One of four corner posts that clamp a transformer core. Datum: the post's outer vertical corner at its lower end; x runs inward along the front, y rearward along the side, z up. 150 a year.

- Press the yoke's pad, x 37 to 145, z 246.5 to 1,370.5, evenly over its height. The pad's middle, z 704.5 to 912.5, stands 1 mm proud, and the studs bend the post over it onto both ends. Glass bands round yoke and pads hold the sheets between the joints.
- Five M16 studs pull 7.7 kN each: x 30, 82 and 134 at z 221; x 49 and 108 at z 1,439.5.
- Blocks on the yoke's back push outward on the side at y 32.5, and ties pull inward at x 91, y 13, up to 7.5 kN each, at z 315.5, 808.5 and 1,301.5. The ties hook over pegs that are welded to the post afterwards, as is a foot under its lower end.
- M20 top rail bolt in the side at y 60.3, z 1,658.5, 4,450 N upward. The rail's top is at z 1,701.5.
- M12 earth bolt: x 107, z 53.
- On the side, terminal strip: M3 at y 22.5 and 92.5, z 1,551.5. Cable mounts: M4 at y 29.5, z 391.5, 638, 884.5, 1,131, 1,377.5 and 1,666.5.
- Earthed steel stays within x 176, clear of the winding.

The post has to spread the pull of studs at its two ends over a pad 1,124 mm high, and it needs a face on the front and one on the side. A rolled angle does both. I take 152.4 x 101.6 x 9.5 in S235, sawn to 1,701.5 so that it ends level with the rail.

The long leg covers the pad to x 145 and stays inside the 176 limit. The short leg takes the blocks' push and the rail bolt, and it gives the stiffness: a flat 152.4 x 9.5 has 152.4 × 9.5³ / 12 = 10,900 mm⁴, the angle about 2,000,000 mm⁴. A flat would bow and press only near the studs.

On a flat pad the angle would do so too: under an even 38.5 kN it bows 5 × 38,500 × 1,218.5³ / (384 × 210,000 × 2,000,000) = 2.2 mm between the studs. The pad's 1 mm crown brings the middle into bearing. Taken as a beam that can't move sideways, the post carries 0.59 and 1.06 kN m at the pad's lower and upper end, and 3.42 and 3.23 kN m at the crown's edges, 458 mm further in. So the lower end takes 23.1 − (3.42 − 0.59) / 0.458 = 17 kN, the upper end 15.4 − (3.23 − 1.06) / 0.458 = 11 kN, and the middle the other 11 kN. That is not even, but it presses all three joints, and the bands hold the sheets between them.

Stud holes are 17.5, the rail bolt's 22 and the earth bolt's 14, all clearance holes. The 9.5 leg is thick enough to tap for the M3 and M4 screws, so the wiring needs no nuts behind it. Everything is sawing, drilling and tapping on two faces.

The model, in build123d:

```python
"""Far front upright: the brief's corner post.

The origin is the brief's datum, but x runs outward here, so the long leg lies along -x.
The constants are measured from the transformer's middle and the floor, and the list of holes serves all four posts.
"""

from build123d import *

SIDES = (-1, 1)
CLEAR = {3: 3.4, 4: 4.5, 6: 6.6, 10: 11, 12: 14, 16: 17.5, 20: 22}  # clearance holes by thread
SKID = 89
FOOT_T = 9.5
BASE_Z = SKID + FOOT_T
FRAME_X, TOP_Z = 524, 1800
ANGLE_W, ANGLE_D, ANGLE_T = 152.4, 101.6, 9.5  # L6 x 4 x 3/8 with square root and toes
CLAMP_Y = 140
FACE_Y = CLAMP_Y + ANGLE_T
LOW_STUD_Z = 319.5
HIGH_STUD_Z = 1538
STUDS = [(x, LOW_STUD_Z) for x in (390, 442, 494)] + [(x, HIGH_STUD_Z) for x in (416, 475)]
EARTH_X = 417
EARTH_Z = 151.5
NEMA_PITCH, NEMA_HOLE = 44.45, 14.3  # NEMA two-hole earth pad on the far rear upright
RAIL_W = 101.6
RAIL_Y = CLAMP_Y - RAIL_W / 2
SIDE_BOLT_Z = 1757
LIMB_PITCH = 493
BARRIER_X, BARRIER_T = -295, 6  # these place a bracket's hole that only the near posts have
FILLER_X = BARRIER_X - BARRIER_T
LOWER_BRACKET = dict(y=FACE_Y, z=177, wide=25, long=135, hole=99)
PHASE_PITCH = 482
LINE_X, LINE_Z = -486, [506 + k * PHASE_PITCH for k in range(3)]
PLATE_X = -450
PLATE_Z = 1673
PLATE_PINS = [(a * 62, b * 26) for a in SIDES for b in SIDES]
PIN_D = 2.5
BLOCK_AT = (FRAME_X, -92, 1650)
BLOCK_FIX = 35
MOUNT_Y, MOUNT_Z, TRIP_Z = -120, [490 + k * LIMB_PITCH / 2 for k in range(5)], 1765


def span(u0, u1, v0, v1):
    """A rectangle between two pairs of coordinates."""
    with BuildSketch(mode=Mode.PRIVATE) as s:
        with Locations(((u0 + u1) / 2, (v0 + v1) / 2)):
            Rectangle(abs(u1 - u0), abs(v1 - v0))
    return s.sketch


def upright_holes(end, side):
    """Holes of the long leg as (x, z, d) and of the short leg as (y, z, d), from the heel's lower end."""
    face = [(end * x, z, CLEAR[16]) for x, z in STUDS]
    flank = [(side * RAIL_Y, SIDE_BOLT_Z, CLEAR[20])]
    if end < 0:
        face += [(FILLER_X - LOWER_BRACKET["hole"], LOWER_BRACKET["z"], 6)]  # tapped M6
    if end < 0 and side < 0:
        face += [(LINE_X, z, 10) for z in LINE_Z]  # tapped M10
        face += [(PLATE_X + u, PLATE_Z + v, PIN_D) for u, v in PLATE_PINS]
    if end > 0 and side < 0:
        face += [(EARTH_X, EARTH_Z, CLEAR[12])]
        flank += [(BLOCK_AT[1] + s * BLOCK_FIX, BLOCK_AT[2], 3) for s in SIDES]  # tapped M3
        flank += [(MOUNT_Y, z, 4) for z in (*MOUNT_Z, TRIP_Z)]  # tapped M4
    if end > 0 and side > 0:
        face += [(EARTH_X, EARTH_Z + k * NEMA_PITCH, NEMA_HOLE) for k in range(2)]
    return ([(x - end * FRAME_X, z - BASE_Z, d) for x, z, d in face],
            [(y - side * FACE_Y, z - BASE_Z, d) for y, z, d in flank])


end = 1
side = -1

face, flank = upright_holes(end, side)
with BuildPart() as p:
    with BuildSketch():
        add(span(0, -end * ANGLE_W, 0, -side * ANGLE_T))
        add(span(0, -end * ANGLE_T, 0, -side * ANGLE_D))
    extrude(amount=TOP_Z - BASE_Z)
    for plane, holes in ((Plane.XZ, face), (Plane.YZ, flank)):
        with BuildSketch(plane):
            for u, v, d in holes:
                with Locations((u, v)):
                    Circle(d / 2)
        extrude(amount=ANGLE_T, both=True, mode=Mode.SUBTRACT)

result = p.part
```
